A lunar rover's battery is built from columns of three lithium cells. At each end of the chain one column must be joined in parallel and connected to the main lead; this part does that.

- The three cells are 18.4 mm in diameter and 19.3 apart. Their poles lie in one plane. At the chain's positive end they are 6.6 mm wide and stand 1.2 mm above the cans' rims, which are negative and covered by insulating rings. The middle cell is the datum.
- The next column's live conductor starts 12 mm to one side, and 4 mm or more must stay free.
- An insulating cover leaves a space 56 mm high and 2.6 deep over the poles.
- The poles are nickel-plated steel, and joining must not heat the cells. A 2 mm lead lies flat on the part and ends there, midway between two cells.
- The pack's fuse is 7 A.
- The cells are held by other parts, so it carries current only.
- Every rover has four, which makes 8 a year.

Spot welds heat the cells least. The part then only has to conduct and weld, so it is a flat strip, 14.3 × 47 mm and 0.3 thick. The outer poles are at ±19.3 mm, and the strip runs 4.2 mm past them to leave room for the weld electrodes. Its half width of 7.15 mm keeps almost 5 mm to the neighbouring conductor. At the positive end the strip crosses the cans' negative rims, so every insulating ring must be in place before it is welded.

Copper would conduct better but is hard to spot weld, because it carries the heat away. Steel DC01 welds readily to steel poles. Its resistance is still small here: if the whole 7 A ran the 29 mm from the far cell to the lead, 0.13 µΩ·m over 4.3 mm² makes 0.9 mΩ and 0.04 W.

The thin sheet keeps the welding current low and leaves the cover's depth for the lead. A laser cuts the outline, with 2 mm corner radii that will not cut a lead's insulation. Nickel plating stops rust and takes the solder. The lead is soldered on before the strip is welded to the cells, so that the iron never heats them, and is bent clear of the outer pole while that is welded.

The part in CadQuery (millimetres):

```python
"""Terminal strip."""

import cadquery as cq

PACK_PITCH = 19.3
BUS_T = 0.3
STRIP_H = 47

columns = 1

result = (
    cq.Workplane("XY")
    .rect(columns * PACK_PITCH - 5, STRIP_H)
    .extrude(BUS_T)
    .edges("|Z")
    .fillet(2)
)
```
